A pipetting machine picks up disposable tips on nozzles and pushes them off again. Design the nozzle; 1350 are needed a year.

All heights are measured down from the underside of the cylinder block.

- The block has an M4 thread for each nozzle, from 1.5 to 7.5 mm above its underside. Below the thread is a seal recess, 4.7 mm across and 1.4 mm deep.
- Neighbouring nozzles stand 9 mm apart, so there is no room for a spanner.
- The tip's socket is 5.3 mm in bore and 8.5 mm deep, and ends in a step that rests on the nozzle.
- An ejector plate 3 mm thick, with a 6.2 mm hole, rests against the block and slides down 11.5 mm. It must push the tip fully off.
- Each tip is pressed on with 12.5 N.
- Both joints must be airtight, and the tip must hang straight.
- Aqueous reagents and disinfectants may splash it.

The ejector's lower face travels to about 14.5 mm below the block, so the nozzle ends at 14 mm: the tip's rim is pushed half a millimetre past it.

Type 303 stainless turns cleanly from bar and resists most splashes, though bleach can pit it if it isn't rinsed off. Every outer surface is round, so a lathe makes the part in one run.

The nose is 5.2 mm across, with a tapered end to find the socket. Two grooves, 4.5 mm apart, take O-rings of 1 mm cord. One ring would seal; two also hold the tip straight. Groove to socket is (5.3 - 3.6)/2 = 0.85 mm, which squeezes the cord 15%.

Above the nose the body is 5.9 mm, to pass the ejector's hole and seat on the block. A 3.1 mm neck carries the upper O-ring, squeezed 20% in the recess. The M4 thread follows.

A 1.5 mm air bore runs through. Its lowest 3 mm are a hexagon, so a key screws the nozzle in from below, between its neighbours.

CAD program (FreeCAD, mm):

```python
"""Nozzle. z = 0 is its lower end and z points up; the underside of the cylinder block is at z = 14."""

import math
import FreeCAD as App
import Part
from FreeCAD import Vector

Z = Vector(0, 0, 1)

BLOCK_LOW = 14
NOSE_GROOVE, NOZZLE_BORE, NOZZLE_NECK, NOZZLE_KEY_L = 3.6, 1.5, 3.1, 3
NOZZLE_THREAD = 6
NOSE_D = 5.2
NOSE_L = 9.5
NOZZLE_D = 5.9
NOSE_RINGS = (3, 7.5)


def turned(profile):
    """Revolves a profile of (radius, z) about the z axis."""
    points = [Vector(r, 0, z) for r, z in profile]
    face = Part.Face(Part.makePolygon(points + points[:1]))
    return face.revolve(Vector(0, 0, 0), Z, 360)


def hexagon(flats, low, high):
    r = flats / math.sqrt(3)
    points = [Vector(r * math.cos(k * math.pi / 3), r * math.sin(k * math.pi / 3), low) for k in range(6)]
    return Part.Face(Part.makePolygon(points + points[:1])).extrude(Z * (high - low))


def make_nozzle():
    nose, body, top, groove, neck = NOSE_D / 2, NOZZLE_D / 2, BLOCK_LOW + NOZZLE_THREAD, NOSE_GROOVE / 2, NOZZLE_NECK / 2
    grooves = [p for z in NOSE_RINGS for p in ((nose, z - 0.75), (groove, z - 0.75), (groove, z + 0.75), (nose, z + 0.75))]
    nozzle = turned([(0, 0), (nose - 0.6, 0), (nose, 1.5), *grooves, (nose, NOSE_L), (body, NOSE_L),
                     (body, BLOCK_LOW), (neck, BLOCK_LOW), (neck, BLOCK_LOW + 1.5), (2, BLOCK_LOW + 1.5), (2, top - 0.45), (neck, top), (0, top)])
    nozzle = nozzle.cut(hexagon(NOZZLE_BORE, 0, NOZZLE_KEY_L))  # for the key that screws it in
    return nozzle.cut(Part.makeCylinder(NOZZLE_BORE / 2, top, Vector(0, 0, NOZZLE_KEY_L)))


result = make_nozzle()
Part.show(result)
```
